Under each motor of a 57 g quadcopter sits a foot that the craft lands on. It also keeps the motor in its housing. Heights are from the ground, radii from the motor's axis, in mm.

1. The motor can, 7 across, ends at height 11.5. It is pressed into the housing from below and must not drop out.
2. The housing's underside is at 15.8 and is 10.6 across.
3. On two opposite sides, square to the arm, the housing has grooves 2.7 wide whose floor is at radius 4.45. Each leads up to a sill at 21.6.
4. Two 0.55 leads come out of the can's underside and have to reach a channel 1.5 wide in the arm, on the inboard side.
5. The motor runs warm, so air should get to it.
6. Fitting takes one push, with no tool or glue. Yearly need: 800,000.

A push fit without tools points to snap hooks, and 800,000 a year to moulding, in ABS. Two hooks, 1.1 mm thick, rise in the grooves and catch the sills. Each bends 0.5 mm over a free length of 6 mm: 1.5 x 1.1 x 0.5 / 6² = 2.3% strain, acceptable for a snap that is made once.

The upper part is a 6.95 mm bore, 4.5 mm deep, that grips the can's lower end. A ledge 0.2 mm below the can's rim stops it from dropping.

Below that the foot is hollow and tapers from about 10 mm across to under 5 mm at the ground. Three windows let air in. A duct takes the fourth place, facing inboard, and leads the two wires up to the arm's channel.

The mould opens vertically and forms the windows by shutting on the core. Only the barbs' undersides need a slide, which is forked to reach both.

The model, in build123d:

```python
"""Foot."""

from math import radians, tan
from build123d import *

WALL = 1
DRAFT, RIB_DRAFT = 1, 0.6
PLAY = 0.1
MOTOR_GRIP = 0.05
SHELF_Z = 15.7
SLOT_TOP = 20.8
ARM_STEP = 1
ARM_BOTTOM, ARM_TOP = SHELF_Z + PLAY, SLOT_TOP - 2 * PLAY
SILL_Z = ARM_TOP + ARM_STEP
WIRE_GAP = 1.5
MOTOR_D = 7
MOTOR_L = 16
MOTOR_TOP = 27.5
WINDOW_X = 2.95
LOOP_R = 6.95
FOOT_PROFILE = ((2.3, 0), (2.75, 7.4), (4.7, 9.4), (5.05, ARM_BOTTOM))  # (r, z)
FOOT_HOLLOW = ((1.25, 1.1), (1.7, 7.8), (3.25, 9.8))
FOOT_WINDOW_W, FOOT_WINDOW_TOP = 2.6, 12.6
HOOK_W, HOOK_Y, HOOK_T, HOOK_BARB, HOOK_TIP = 2.4, 4.5, 1.1, 0.55, 1.4  # the foot's two snap hooks
HOOK_Z = SILL_Z + 2 * PLAY
DUCT_X, DUCT_Z = 4.35, 9.9  # the duct for the leads stands a little proud of the foot


def lean(height, angle=DRAFT):
    return abs(height) * tan(radians(angle))


def drafted(sketch, z0, z1, angle=DRAFT):
    """The sketch at z0, drawn to z1 and narrowing by the draft."""
    with BuildPart() as solid:
        extrude(sketch, amount=abs(z1 - z0), taper=angle)
        if solid.part.center().Z * (z1 - z0) < 0:
            mirror(about=Plane.XY, mode=Mode.REPLACE)
    return Pos(0, 0, z0) * solid.part


def boss(at, d, z0, z1, angle=DRAFT):
    """A round boss or core pin, d across at z0."""
    base = Plane((*at, z0), z_dir=(0, 0, 1 if z1 > z0 else -1))
    if not angle:
        return Solid.make_cylinder(d / 2, abs(z1 - z0), base)
    return Solid.make_cone(d / 2, d / 2 - lean(z1 - z0, angle), abs(z1 - z0), base)


def rib(x0, x1, y0, y1, z0, z1, angle=RIB_DRAFT):
    """A rib or steel blade that has these sides at its tip z1 and thickens toward z0."""
    grow = 2 * lean(z1 - z0, angle)
    with BuildSketch() as root:
        with Locations(((x0 + x1) / 2, (y0 + y1) / 2)):
            Rectangle(abs(x1 - x0) + grow, abs(y1 - y0) + grow)
    return drafted(root.sketch, z0, z1, angle)


def foot_windows():
    """Three windows in a foot, open to below; the duct takes the fourth place."""
    window = rib(WINDOW_X, LOOP_R, -FOOT_WINDOW_W / 2, FOOT_WINDOW_W / 2, 0, FOOT_WINDOW_TOP)
    return [window.rotate(Axis.Z, angle) for angle in (-90, 0, 90)]


bore, shoulder = (MOTOR_D - MOTOR_GRIP) / 2, MOTOR_TOP - MOTOR_L - 2 * PLAY  # the can's rim stops on this ledge
with BuildPart() as foot:
    with BuildSketch(Plane.XZ) as profile:
        Polygon((0, 0), *FOOT_PROFILE, (bore + 0.3, ARM_BOTTOM), (bore, ARM_BOTTOM - 0.3), (bore, shoulder),
                (FOOT_HOLLOW[-1][0], shoulder), *FOOT_HOLLOW[::-1], (0, FOOT_HOLLOW[0][1]), align=None)
        for (r, z), radius in zip(FOOT_PROFILE, (0.7, 2, 1.5)):
            fillet(profile.vertices().sort_by_distance((r, z))[0], radius)
    revolve(axis=Axis.Z)
    with BuildSketch(mode=Mode.PRIVATE) as duct:  # the motor's leads rise in it
        with Locations((-DUCT_X + 0.2, 0)):
            RectangleRounded(2 * WALL + 0.5, WIRE_GAP + 2 * WALL + 0.2, 0.8)
    add(drafted(duct.sketch, ARM_BOTTOM, DUCT_Z - WALL))
    add([boss((0, 0), 2 * bore, ARM_BOTTOM, shoulder, 0), boss((0, 0), 2 * FOOT_HOLLOW[-1][0], shoulder, FOOT_HOLLOW[-1][1], 0)], mode=Mode.SUBTRACT)
    with BuildSketch(mode=Mode.PRIVATE) as width:
        Rectangle(HOOK_W, 2 * (HOOK_Y + HOOK_T))
    with BuildPart(mode=Mode.PRIVATE) as hook:
        with BuildSketch(Plane.YZ):
            barb, root, tip = HOOK_Y - HOOK_BARB, FOOT_WINDOW_TOP + 0.3, HOOK_Z + HOOK_TIP
            Polygon((HOOK_Y, root), (LOOP_R, root + 2), (LOOP_R, tip), (HOOK_Y + PLAY, tip), (barb, HOOK_Z + 0.3), (barb, HOOK_Z), (HOOK_Y, HOOK_Z), align=None)
        extrude(amount=HOOK_W, both=True)
        add(drafted(width.sketch, ARM_BOTTOM, tip, RIB_DRAFT) + drafted(width.sketch, ARM_BOTTOM, root, RIB_DRAFT), mode=Mode.INTERSECT)
    with PolarLocations(0, 2):
        add(hook.part)
    add(rib(-DUCT_X, 0, -WIRE_GAP / 2, WIRE_GAP / 2, ARM_BOTTOM, DUCT_Z), mode=Mode.SUBTRACT)
    add(foot_windows(), mode=Mode.SUBTRACT)

result = foot.part
```
